Belts and a gearbox run in a housing under a roof-cleaning head. Design the housing's floor.
- Datum: x from the head's middle, z from the pulley axes.
- It spans the 100 mm between the front and rear walls, which will be cut to its outline, and reaches the inner faces of two side tubes at x = ±274. The tubes' undersides are at z = −28.
- Above it, the gearbox reaches down to z = −40 and turning pulley flanges at x = ±173 to z = −37.5.
- Below it, channel sides pass at z = −67.
- Condensation and stray spray must run out on slopes of up to 15 degrees in any direction, without reaching the pulleys.
- Two upright plates, 32 mm wide, stand on it at x = ±103 and hold belt rollers. Each loads it with at most 200 N.
- Needed: 150 a year.

Drainage decides this part. It is 2.5 mm S235 sheet, laser-cut, bent twice and welded in.

The flat middle lies at z = −50 underneath, which leaves 10 mm between its upper face and the pulley flanges. The side tubes end 22 mm higher, so from x = ±205 both ends bend up at 20 degrees to meet them. That angle is steeper than the worst slope: with the head tilted by 15 degrees, the low end still falls 5 degrees toward the flat.

Water therefore gathers at an edge or a corner of the flat part, and each corner has an 8 mm hole. From the hole's edge to the corner is 16 mm, so when the head leans that way 16 × sin 15° = 4 mm of water stays.

Under a roller plate, a 32 mm strip held at both walls sees at most 200 × 100 × 4/27 / 33 = 90 N/mm², well under half the steel's 235.

The model, in CadQuery:

```python
"""Beam bottom."""

import math
import cadquery as cq

SIDES = (-1, 1)  # left, right
SHEET = 2.5
DECK_L = 600
LEG_W = 26
WINDOW_X = DECK_L / 2 - LEG_W
BEAM_DEPTH = 100
BEAM_H = 100
KEEL_X, KEEL_RISE = 205, 20  # the floor rises to the arms from here, degrees
KEEL_END = -BEAM_H / 2 + (WINDOW_X - KEEL_X) * math.tan(math.radians(KEEL_RISE))
FLOOR_DRAIN, DRAIN_INSET = 8, (16, 12)  # one in each corner of the flat floor, so that it empties on a slope either way
FLOOR_DRAINS = [(side * (KEEL_X - DRAIN_INSET[0]), y) for side in SIDES for y in (DRAIN_INSET[1], BEAM_DEPTH - DRAIN_INSET[1])]


def polar(r, degrees):
    return r * math.cos(math.radians(degrees)), r * math.sin(math.radians(degrees))


def mirrored(half):
    """Both halves of an outline, from its right half."""
    return half + [(-x, z) for x, z in reversed(half)]


low, r, (across, up) = -BEAM_H / 2, SHEET, polar(SHEET, KEEL_RISE + 90)
half = [(KEEL_X, low), (WINDOW_X, KEEL_END), (WINDOW_X + across, KEEL_END + up),
        (KEEL_X - SHEET * math.tan(math.radians(KEEL_RISE / 2)), low + SHEET)]
floor = cq.Workplane("XZ").polyline(mirrored(half)).close().extrude(-BEAM_DEPTH)
floor = floor.edges("|Y").filter(lambda e: abs(e.Center().z - (low + SHEET)) < 0.01).fillet(r)
floor = floor.edges("|Y").filter(lambda e: abs(e.Center().z - low) < 0.01).fillet(r + SHEET)

drains = (
    cq.Workplane("XY", origin=(0, 0, low))
    .pushPoints(FLOOR_DRAINS)
    .circle(FLOOR_DRAIN / 2)
    .extrude(SHEET)
)

result = floor.cut(drains)
```
